Laboratory staff change glass syringes on a pump, and each plunger must come free of the driving yoke without special tools. The plunger's end is 7.5 mm round, with two flats 6 mm apart, each about 4.5 mm wide, and a 3.4 mm cross hole through them; it lies against a yoke bar 11 mm thick, tapped M3 right through, and passes on 32 N, up or down, across the fastener's axis. Neighbouring plungers stand at least 16.5 mm apart, buffer may drip on them, and 1,680 fasteners are needed a year.

A standard M3 screw would hold, but its head would lie close against the plunger, where fingers can hardly start it. This screw has a neck 7 mm long that brings a 7 mm head out in front. Between heads at 16.5 mm pitch, 9.5 mm stays free for fingertips. A slot 1 mm wide and 1.2 mm deep lets a screwdriver finish the job.

The 5 mm neck is also the clamping shoulder: it covers the 3.4 mm hole and spans the flat. The thread part is 11 mm long. It crosses the 6 mm plunger and engages the yoke by nearly 5 mm. A 2.3 mm relief under the shoulder lets it seat squarely; even there, 32 N is only 8 MPa in shear. Bending counts for more: should the clamped joint slip, 32 N at the plunger's middle, 3 mm from the yoke, puts 96 N mm on the thread's 2.39 mm core. That is 72 MPa, still far below the 200 MPa or so at which stainless 303 yields.

Stainless 303 suits both the drips and the bar lathe, which turns and threads the screw from its tip. Slotting, tumbling and passivating follow.

The model, in FreeCAD:

```python
"""Plunger screw."""

import FreeCAD as App
import Part
from FreeCAD import Vector

PLUNGER_SCREW = (7, 3, 5, 7, 11)  # head, its height, neck, its length, M3 thread
SCREW_SLOT = (1, 1.2)


def block(xs, ys, zs):
    return Part.makeBox(xs[1] - xs[0], ys[1] - ys[0], zs[1] - zs[0], Vector(xs[0], ys[0], zs[0]))


def both(half):
    return (-half, half)


def turned(outline):
    """A body of revolution about z from (diameter, z) corners."""
    points = [Vector(d / 2, 0, z) for d, z in outline]
    section = Part.Face(Part.makePolygon(points + points[:1]))
    return section.revolve(Vector(0, 0, 0), Vector(0, 0, 1), 360)


head, head_h, neck, length, thread = PLUNGER_SCREW
screw = turned([
    (0, -thread),
    (2.3, -thread),
    (3, 0.35 - thread),
    (3, -1),
    (2.3, -1),
    (2.3, 0),
    (neck, 0),
    (neck, length),
    (head, length),
    (head, length + head_h - 0.4),
    (head - 0.8, length + head_h),
    (0, length + head_h),
])
screw = screw.cut(block(both(head), both(SCREW_SLOT[0] / 2), (length + head_h - SCREW_SLOT[1], length + head_h)))

result = screw.removeSplitter()
Part.show(result)
```
